The lower end piece of a robot arm's post sits on a cabinet and passes the arm's load into a frame beneath. Coordinates run from the post's axis.

- On top: a stainless tube, 100 mm square with a 5 mm wall, centred.
- Underneath: a 2 mm deck sheet on a thick steel plate. The plate has M8 threads at (±65, ±45) and (±45, ±65).
- Two 8 mm pins stand up out of that plate at (0, ±65) and must fix the post's position each time it is put back. The one at (0, -65) is round; the one at (0, 65) is a diamond pin, relieved toward the first, so the pitch of the holes may stray a little.
- Cap screws with 13 mm heads are tightened from above.
- A sudden stop tilts the post with 605 N m.
- The arm's accuracy depends on a flat seat.
- Disinfectant reaches it. Yearly need: 100.

The tube is stainless and gets wiped, so the foot is stainless 304 as well, welded on all round. It is a plain plate, 156 mm square, laser-cut from 12 mm stock so that facing its underside leaves the 10 mm drawn. The screw heads lie between the tube's wall, at 50 mm, and the edge, at 78 mm, and no head overhangs.

If the foot tilts about its edge, the farthest screws each pull 1.2 kN. Two of them act 15 mm outside the tube's wall and bend the plate with 35 N m. Over 100 mm of width, 10 mm of thickness keeps that near 21 MPa.

Welding the tube warps the plate, so drilling, facing and reaming come afterwards. The screws have 9 mm holes and do not locate anything; the two reamed 8 mm holes do. The corners are rounded to 14 mm.

CAD program (CadQuery, mm):

```python
"""Post foot."""

import cadquery as cq

CLEAR = {3: 3.4, 4: 4.5, 5: 5.5, 6: 6.6, 8: 9}
POST_FOOT = 156
POST_PLATE = 10
POST_SCREWS = [(x * i, y * j) for x, y in ((65, 45), (45, 65)) for i in (-1, 1) for j in (-1, 1)]
POST_DOWEL = 8
POST_DOWELS = [(0, -65), (0, 65)]

result = (
    cq.Workplane("XY")
    .rect(POST_FOOT, POST_FOOT)
    .extrude(POST_PLATE)
    .edges("|Z")
    .fillet(14)
    .faces(">Z")
    .workplane(origin=(0, 0, POST_PLATE))
    .pushPoints(POST_SCREWS)
    .hole(CLEAR[8])
    .faces(">Z")
    .workplane(origin=(0, 0, POST_PLATE))
    .pushPoints(POST_DOWELS)
    .hole(POST_DOWEL)
)
```
